For wide work we need a hold-down that reaches at least 150 mm from its hole and presses with 1 kN without denting the piece. It is set by a mallet blow above the hole and freed by a tap.

The hole is 25.4 mm, in dry oak, chamfered 2 mm at the top and guiding for the next 50 mm; below that it widens to 32 mm. The work is anything up to 120 mm thick. Keep the arm low, under 80 mm above the work, so that tools can pass over. Below the bench top, 600 mm is free. We make 60 a year, have no forge, and can't pay for dies.

The arm should be deep at the stem and thin at the tip, ending in a flat pad. Bent bar can't do that and forging is out, so it is sand-cast in steel, lying on its side. Stem and arm share one parting plane, with 2 degrees of draft and gradual changes of section.

The pad is up to 36 mm wide and bears 172 mm out. The stem then locks from a friction of 50 / (2 x 172) = 0.15. The arm tapers from 30 mm deep to 8 mm at the pad and peaks about 65 mm above the work. At 1 kN, the stem is the most stressed place: 172,000 / 1,357 = 127 MPa.

A square head, 27 mm across flats, stands over the stem to take the mallet. It ends 70 mm above the work, 5 mm over the arm's peak. A head that ended at 51 mm would be 14 mm under that peak, and a flat mallet would land on the arm instead. The stem is 24 mm in diameter and 350 mm long. A coarse belt grinds it to size and leaves scratches crosswise, which help it grip.

The pad's sole is ground flat across its width. As cast, the draft leaves a ridge along its middle, 18 x tan 2° = 0.6 mm high, which would dent the work. The pattern is made that much deeper there, so the pad is still 8 mm deep once the ridge is off. The sole's slight curve lengthwise stays, as the stem leans when it locks.

The part in CadQuery (millimetres):

```python
"""Long holdfast."""

from math import cos, radians, sin, tan
import cadquery as cq

STEM_D = 24
LONG_STEM, CROWN_Z, CAST_EDGE, DRAFT = 350, 70, 4, 2  # the crown stands over the arm's peak, to meet a flat mallet
CROWN_W, CROWN_D = 27, 32  # its square head, across flats and corners
ARM = [(0, 35, 28, 30, 22), (22, 48, 22, 22, 22), (50, 55, 3, 19, 22), (82, 49, -24, 17, 22), (112, 30, -38, 15, 22), (138, 11, -28, 13, 22)]
PAD = [ARM[-1], (154, 5, -8, 9, 32), (172, 4, 0, 8, 36), (186, 4, 0, 7, 24), (191, 4, 0, 5, 8)]


def drafted_section(depth, width, radius, ground=False):
    """A rectangle that is deepest at the parting; if ground, its sole is flat."""
    side = depth / 2 - width / 2 * tan(radians(DRAFT))
    sole = depth / 2 if ground else side  # the pattern keeps its draft here, and is deeper along the middle
    points = [(0, -depth / 2), (width / 2, -sole), (width / 2, side), (0, depth / 2), (-width / 2, side), (-width / 2, -sole)]
    return cq.Sketch().polygon(points + points[:1]).vertices("<X or >X").fillet(radius).reset()


stem = (
    cq.Sketch()
    .polygon([(0, -LONG_STEM), (0, CROWN_Z), (-CROWN_D / 2, CROWN_Z - 3), (-CROWN_D / 2, CROWN_Z / 3), (-STEM_D / 2, 0),
              (-STEM_D / 2, 1 - LONG_STEM), (0, -LONG_STEM)])
    .vertices(">>Y[1] or >>Y[-2]")
    .fillet(CAST_EDGE)
    .reset()
)
square = (
    cq.Workplane("YX")
    .placeSketch(drafted_section(CROWN_W, CROWN_W, CAST_EDGE))
    .extrude(2 * LONG_STEM, both=True)
)
holdfast = cq.Workplane("XZ").placeSketch(stem).revolve(360, (0, 0, 0), (0, 1, 0)).intersect(square)

for rows in (ARM, PAD):
    wires = []
    for x, z, slope, depth, width in rows:
        plane = cq.Plane((x, 0, z), (0, 1, 0), (cos(radians(slope)), 0, sin(radians(slope))))
        on_pad = x > ARM[-1][0]
        section = drafted_section(depth, width, min(depth, width) / 3, ground=on_pad).moved(plane.location)
        wires.extend(face.outerWire() for face in section)
    holdfast = holdfast.union(cq.Workplane(obj=cq.Solid.makeLoft(wires)))

result = holdfast
```
